Pallets strike this piece, and it passes the blow to a damper's plunger below their edge. Measure from the plunger's axis at its nose.

- Pallet edge: steel, 20 to 27 mm above the axis. It must come to rest 61 mm ahead of the nose, then leaves sideways, rubbing past.
- Force: 1,500 N toward the plunger. Lesser blows repeat up to 10 million times.
- Plunger nose: 32 mm, M6 thread on the axis, two 4 mm dowels 12 mm either side, standing 6 mm proud.
- Guide pin: 6 × 50 mm, held here 21 mm left and 15 mm up seen from the front, with 40 mm standing out behind.
- Housing face: level with the nose at the stroke's end, 60 mm wide, up to 21 mm above the axis. This piece lands on it.
- Side walls: 56 mm apart. Floor obstacles: 16 mm below the axis.
- Make 600 a year.

The edge lies above the axis, so the stop is an L: a 10 mm flange on the plunger and a tongue reaching 61 mm forward. It is milled from solid 16MnCr5. That steel lets the rubbing tip be case-hardened and ground while the rest stays tough.

The tongue is 3 mm thick, 22 to 25 mm above the axis. As a free column 51 mm long and 54 mm wide it buckles at about 24 kN, sixteen times the load. At each side the tip falls back 2.5 mm over 9 mm, so a pallet that leaves sideways doesn't catch on a corner.

The 54 mm width leaves 1 mm to each wall. The flange lands directly on the housing, which fixes the pallet's place.

Blind holes take the dowels and shut them in. The guide pin is a press fit through the full 10 mm. Zinc plating covers the piece, with the pin's seat plugged. Plating drives hydrogen into the hardened tip, which could then crack under the blows, so the piece is baked at about 190 °C for eight hours, starting within four hours of plating and before the pin goes in.

The part in build123d (millimetres):

```python
"""Stop, drawn upside down: x = 0 is its back, which meets the plunger's nose, and z = 0 the tongue's outer face, 25 mm above the plunger's axis.
z runs down, and y to the left seen from the front."""

import math
from build123d import *

HOLE_EDGE = 0.4  # countersinks
DRILL_POINT = 140  # point angle of blind holes
HOUSING_H = 42
AXIS_Z = HOUSING_H / 2
M6_CLEAR = 6.6
DOWEL_Y = 12
DOWEL_PILOT = 3.8
SLIP_D, SLIP_REAMED, SLIP_DRILLED = 4.05, 7, 7.5  # the stop's blind holes, which shut the dowels in
PIN_PRESS = 5.98
PIN_Y, PIN_Z = 21, -15  # from the plunger's axis
STOP_L, STOP_W, STOP_H = 61, 54, 31
STOP_PROUD = 4  # beyond the housing's top
STOP_AXIS = AXIS_Z + STOP_PROUD
FLANGE_T, FLANGE_CORNER = 10, 4.5
TONGUE_T, TONGUE_ROOT = 3, 0.5
TIP_LEAD, TIP_LEAD_W = 2.5, 9


def point_length(d):
    return d / 2 / math.tan(math.radians(DRILL_POINT / 2))


def turned(profile):
    """A solid of revolution about z, through (diameter, z) corners."""
    with BuildPart(mode=Mode.PRIVATE) as part:
        with BuildSketch(Plane.XZ) as section:
            Polygon(*[(d / 2, z) for d, z in profile], align=None)
        revolve(section.sketch, Axis.Z)
    return part.part


def stepped_hole(steps, pointed=False):
    """What a hole takes out below z = 0, through (diameter, depth) corners; it ends flat or in the drill's point."""
    d, depth = steps[-1]
    return turned([(0, 0), *[(d, -depth) for d, depth in steps], (0, -depth - pointed * point_length(d))])


def dowel_hole(d, reamed, drilled):
    return stepped_hole([(d + 2 * HOLE_EDGE, 0), (d, HOLE_EDGE), (d, reamed), (DOWEL_PILOT, reamed), (DOWEL_PILOT, drilled)], pointed=True)


def stop_outline():
    half = [(0, -STOP_W / 2), (STOP_L - TIP_LEAD, -STOP_W / 2), (STOP_L, TIP_LEAD_W - STOP_W / 2)]
    return half + [(x, -y) for x, y in reversed(half)]


with BuildPart() as stop:
    with BuildSketch(Plane.XZ) as section:
        Polygon((0, 0), (STOP_L, 0), (STOP_L, TONGUE_T), (FLANGE_T, TONGUE_T), (FLANGE_T, STOP_H), (0, STOP_H), align=None)
        fillet(section.vertices().sort_by_distance((FLANGE_T, TONGUE_T, 0))[0], TONGUE_ROOT)
    extrude(amount=STOP_W / 2, both=True)
    chamfer(stop.edges().filter_by(Axis.X).group_by(Axis.Z)[-1], FLANGE_CORNER)
    with BuildSketch():
        Polygon(*stop_outline(), align=None)
    extrude(amount=STOP_H, mode=Mode.INTERSECT)
    with Locations(Plane((0, 0, STOP_AXIS), x_dir=(0, 1, 0), z_dir=(-1, 0, 0))):
        CounterSinkHole(M6_CLEAR / 2, M6_CLEAR / 2 + HOLE_EDGE, FLANGE_T, 90)
        with Locations((-DOWEL_Y, 0), (DOWEL_Y, 0)):
            add(dowel_hole(SLIP_D, SLIP_REAMED, SLIP_DRILLED), mode=Mode.SUBTRACT)
    with Locations(Plane((0, PIN_Y, STOP_AXIS + PIN_Z), z_dir=(-1, 0, 0))):
        CounterSinkHole(PIN_PRESS / 2, PIN_PRESS / 2 + HOLE_EDGE, FLANGE_T, 90)

result = stop.part
```
